- Front window of a toy-like robot's face: glossy, clear orange, and the first thing a buyer sees. 10,000 a year.
- Datum: centre of the head's ball; x across, up, forward.
- Helmet opening: an oval, 100.9 by 79.9 mm at 28 mm forward, narrowing forward by 1.5° a side.
- Four screw bosses at x ±31, up ±35.5 mm, faces 29.6 mm forward, for 2.6 mm screws from behind. A face plate shares the screws from 28 mm backward.
- The face plate's relief reaches a radius of 56.3 mm.
- Two eye rims, 17 by 27.5 mm, pass through square to the surface at x ±24, up 9 mm.
- A range sensor looks out at x 0, up 15.5 mm, at 940 nm. Its rubber gasket needs a smooth inner face of 59.2 mm radius.
- Fingers, knocks, wiping.

It must be clear, tough and open to 940 nm. Tinted polycarbonate is all three; acrylic would be clearer but cracks more easily at screw holes and in a knock. It is moulded against a mirror-polished surface, since no later finish would match that.

The front is part of a ball of 61 mm radius. At 1.8 mm thick its inner face lies at the 59.2 mm that the gasket needs, and it is equally thick wherever the sensor looks.

A 1.6 mm skirt runs back to 28 mm, 100.5 by 79.5 mm there, which leaves 0.2 mm all round in the opening. The four screw tabs sit on the skirt's back edge, out of sight behind the helmet's rim.

The eye holes are 17.2 by 27.7 mm, 0.1 mm clear of the rims. They point outward with the surface, but the two mould halves meet on a slant inside them, so no slides are needed. Four shallow notches mark the rim.

The part in CadQuery (millimetres):

```python
"""Visor. x runs across, y up and z forward; y counts from the floor, so the centre of the ball lies at y = 280.5."""

import math
import cadquery as cq

LEFT, RIGHT = 1, -1
THIN = 1.6
DRAFT = 1.0
PLAY = 0.1  # a side, between mouldings that are fixed to each other
CLEAR_D = 2.9
VISOR_H, VISOR_W, VISOR_TALL, VISOR_R, VISOR_T = 280.5, 99, 78, 61, 1.8
VISOR_BACK = 28  # where its skirt ends
VISOR_TABS = [(x, VISOR_H + y) for x in (-31, 31) for y in (-35.5, 35.5)]
TAB_D = 7
RIM_NOTCH_AT, RIM_NOTCH_L, RIM_NOTCH_W, RIM_NOTCH_DEEP = 55, 13, 1.8, 0.6  # four in the visor's rim, so many degrees round its oval
EYE_X = 24
EYE_H = 289.5
EYE_W = 17
EYE_TALL = 27.5


def tan(degrees):
    return math.tan(math.radians(degrees))


def polar(radius, degrees):
    return radius * math.cos(math.radians(degrees)), radius * math.sin(math.radians(degrees))


def ball_at_visor(radius):
    return cq.Workplane(cq.Plane((0, VISOR_H, 0), (0, 0, -1), (0, 1, 0))).sphere(radius)


def eye_frame(side):
    """On the visor's skin, z pointing straight out of it."""
    out = cq.Vector(side * EYE_X, EYE_H - VISOR_H, math.sqrt(VISOR_R**2 - EYE_X**2 - (EYE_H - VISOR_H) ** 2))
    return cq.Plane(out + cq.Vector(0, VISOR_H, 0), cq.Vector(0, 1, 0).cross(out), out)


def face_dome(radius, inset, back):
    """A ball within the visor's oval, cut off at the back."""
    a, b = (VISOR_W + 1.5) / 2 - inset, (VISOR_TALL + 1.5) / 2 - inset
    less = (64 - back) * tan(1.5 * DRAFT)
    return (
        cq.Workplane("XY", origin=(0, VISOR_H, back))
        .ellipse(a, b)
        .workplane(offset=64 - back)
        .ellipse(a - less, b - less)
        .loft(ruled=True)
        .intersect(ball_at_visor(radius))
    )


def face_tabs(z0, z1, reach):
    """Four lugs that point in toward the middle of the face, with their screw holes."""
    tabs = cq.Workplane("XY", origin=(0, 0, z0))
    for x, y in VISOR_TABS:
        inward = cq.Vector(-x, VISOR_H - y, 0).normalized() * reach
        angle = math.degrees(math.atan2(inward.y, inward.x))
        tabs = tabs.moveTo(x + inward.x / 2, y + inward.y / 2).slot2D(reach + TAB_D, TAB_D, angle)
    return tabs.pushPoints(VISOR_TABS).circle(CLEAR_D / 2).extrude(z1 - z0)


def rim_notches():
    notches = cq.Workplane()
    for angle in (RIM_NOTCH_AT, 180 - RIM_NOTCH_AT, 180 + RIM_NOTCH_AT, -RIM_NOTCH_AT):
        (x, dx), (dy, y) = polar(VISOR_W / 2, angle), polar(VISOR_TALL / 2, angle)
        notches = notches.union(
            cq.Workplane(cq.Plane((x, VISOR_H + y, VISOR_R), (-dx, dy, 0), (0, 0, 1)))
            .rect(RIM_NOTCH_L, 2 * RIM_NOTCH_W + 1)
            .extrude(VISOR_BACK + THIN + 2 - VISOR_R, taper=DRAFT)
        )
    return notches.cut(ball_at_visor(VISOR_R - RIM_NOTCH_DEEP))


visor = (
    face_dome(VISOR_R, 0, VISOR_BACK)
    .union(face_tabs(VISOR_BACK, VISOR_BACK + THIN, 5))
    .cut(face_dome(VISOR_R - VISOR_T, THIN, VISOR_BACK - 1))
)
for s in (LEFT, RIGHT):
    visor = visor.cut(
        cq.Workplane(eye_frame(s))
        .workplane(offset=-6)
        .ellipse(EYE_W / 2 + PLAY, EYE_TALL / 2 + PLAY)
        .extrude(8)
    )
visor = visor.cut(rim_notches())

result = visor
```
